A thin stainless worktop, 808 x 558 mm, needs support from ribs that run front to back under it: one at mid-width and one 375 mm to each side. Take the rib's middle and the level of the feet's tops as datum. The worktop's underside is 14.8 mm up. On the outer ribs, rubber feet 34 mm across are held by M5 screws from below at ±250 mm. The worktop's turned-down edges leave 276 mm to the front, 269 mm to the rear (inside its nuts) and 27 mm beside an outer rib's centre line. The middle rib has no foot and takes 200 N at its centre, passing it to the worktop's front and rear edges. Wet cleaning is daily; 3,000 ribs a year.

The depth is fixed at 14.8 mm, so the section has to do the work. A hat section in 1.2 mm stainless 304 puts metal at top and bottom: a 28 mm crown below and two 12 mm brims above, which lie flat on the worktop for spot welds. Using the worktop's own alloy avoids a galvanic pair in the wet.

The rib is 530 mm long, clear of the worktop's turned edges. Those edges carry the middle rib and are 558 mm apart, so it sees 200 x 558/4 = 27,900 N·mm. The hat's modulus is about 425 mm³, so the stress is 66 MPa, well below yield even without counting the worktop.

Two 6.4 mm holes in the crown, 500 mm apart, take pressed M5 nuts for the feet. The middle rib carries the same holes unused, so one blank and one bending program serve all three.

CAD program (FreeCAD, mm):

```python
"""Stiffener."""

import math

import FreeCAD as App
import Part
from FreeCAD import Vector

SHEET = 1.2
EDGE = 0.2  # cut edges that a hand meets are broken with a brush before bending
EDGE_RUN = 15
CLINCH = {3: (4.2, 6.3, 1.5), 4: (5.4, 7.9, 2), 5: (6.4, 8.7, 2)}  # shank, body, height
FOOT_Y = (-255, 245)
TOP_H = 16
RIB_W, RIB_BRIM, RIB_L = 28, 12, 530
RIGHT = Vector(1, 0, 0)


def folded(points, t, start, end):
    """Sheet bent at right angles: its middle line in y and z, from start to end along x."""
    line = [Vector(start, y, z) for y, z in points]
    at = line[0] - (line[1] - line[0]).normalize().cross(RIGHT) * (t / 2)
    section = []
    # Out along one side of the middle line and back along the other
    for path in (line, line[::-1]):
        legs = [(b - a).normalize() for a, b in zip(path, path[1:])]
        first = path[0] + legs[0].cross(RIGHT) * (t / 2)
        last = path[-1] + legs[-1].cross(RIGHT) * (t / 2)
        section.append(Part.LineSegment(at, first))
        at = first
        for corner, before, after in zip(path[1:], legs, legs[1:]):
            side = (before + after).cross(RIGHT) * (t / 2)
            inward = after - before
            radius = t if side.dot(inward) > 0 else 2 * t
            tip = corner + side
            bend_start = tip - before * radius
            bend_middle = tip + inward * (radius * (1 - math.sqrt(0.5)))
            bend_end = tip + after * radius
            section.append(Part.LineSegment(at, bend_start))
            section.append(Part.Arc(bend_start, bend_middle, bend_end))
            at = bend_end
        section.append(Part.LineSegment(at, last))
        at = last
    wire = Part.Wire([curve.toShape() for curve in section])
    return Part.Face(wire).extrude(RIGHT * (end - start))


def hat(width, height, brim, length, t):
    y, top = (width - t) / 2, height - t / 2
    half = [(y, t / 2), (y, top), (width / 2 + brim, top)]
    return folded([(-y, z) for y, z in half[::-1]] + half, t, -length / 2, length / 2)


rib = hat(RIB_W, TOP_H - SHEET, RIB_BRIM, RIB_L, SHEET)

# Holes for the pressed nuts, through the crown
for y in FOOT_Y:
    base = Vector(y - sum(FOOT_Y) / 2, 0, -SHEET)
    rib = rib.cut(Part.makeCylinder(CLINCH[5][0] / 2, 3 * SHEET, base))

# Long edges of the brims and ends of the crown, from where the chamfer runs on round the bends
runs = [
    e for e in rib.Edges
    if e.Length > EDGE_RUN
    and (abs(abs(e.CenterOfMass.x) - RIB_L / 2) < 1e-4
         or abs(abs(e.CenterOfMass.y) - (RIB_W / 2 + RIB_BRIM)) < 1e-4)
]
rib = rib.makeChamfer(EDGE, runs)

result = rib
Part.show(result)
```
